The battery of a robotic mower sits in a bay that opens downward. A screwed hatch closes the bay, and a gasket between them must keep wet grass and splashes out.

Requirements, measured from the middle of the bay:
- The opening is 124 × 46 mm with corners of radius 4.
- The hatch has a raised rim round the gasket, 136.6 × 58.6 mm inside. The rim stops on the tub and leaves a gap of 2 mm for the gasket.
- Six 2.9 mm thread-forming screws outside the rim close the hatch, so the closing force must stay low.
- The hatch is opened only to change the battery.
- 20,000 a year.

Small screws in plastic call for a gasket that closes with little force, so I use closed-cell foam. It needs no mould: a steel-rule die cuts the flat ring from sheet.

The sheet is 3 mm thick and the gap 2 mm, so the foam is squeezed by a third. The hatch's rim sets that squeeze, however hard the screws are driven.

The ring is 5 mm wide all round. Its inner edge lies 0.8 mm outside the opening, so it can't hang into the battery's way. Its outer edge measures 135.6 × 57.6 mm, which leaves 0.5 mm to the rim on every side. The ring drops in without being stretched, and the rim keeps it in place.

The part in build123d (millimetres):

```python
"""Hatch gasket. The middle of the bay is at x = 496, y = 0; the gasket lies on the hatch at z = 0."""

import math
from build123d import *

def oblong(x0, x1, y0, y1, r=0):
    return [(x0, y0, r), (x1, y0, r), (x1, y1, r), (x0, y1, r)]


BAY = oblong(434, 558, -23, 23, 4)
GASKET_T = 3


def outline(corners, inset=0, z=0):
    """The closed wire through corners (x, y, radius), moved inward by inset."""
    points = [Vector(c[0], c[1], z) for c in corners]
    hand = math.copysign(1, sum(a.cross(b).Z for a, b in zip(points, points[1:] + points[:1])))
    bends = []
    for k, (point, corner) in enumerate(zip(points, corners)):
        a, b = (point - points[k - 1]).normalized(), (points[(k + 1) % len(points)] - point).normalized()
        point += Vector(-a.Y - b.Y, a.X + b.X) * (hand * inset / (1 + a.dot(b)))
        if len(corner) < 3 or not corner[2]:
            bends.append([point])
            continue
        radius = max(corner[2] - inset * math.copysign(1, a.cross(b).Z * hand), 0.3)
        half = math.acos(a.dot(b)) / 2
        bends.append([point - a * (radius * math.tan(half)), point + (b - a).normalized() * (radius / math.cos(half) - radius), point + b * (radius * math.tan(half))])
    edges = []
    for bend, after in zip(bends, bends[1:] + bends[:1]):
        if len(bend) > 1:
            edges.append(Edge.make_three_point_arc(*bend))
        edges.append(Edge.make_line(bend[-1], after[0]))
    return Wire(edges)


with BuildPart() as gasket:
    extrude(Face(outline(BAY, -5.8), [outline(BAY, -0.8)]), GASKET_T, dir=(0, 0, 1))

result = gasket.part
```
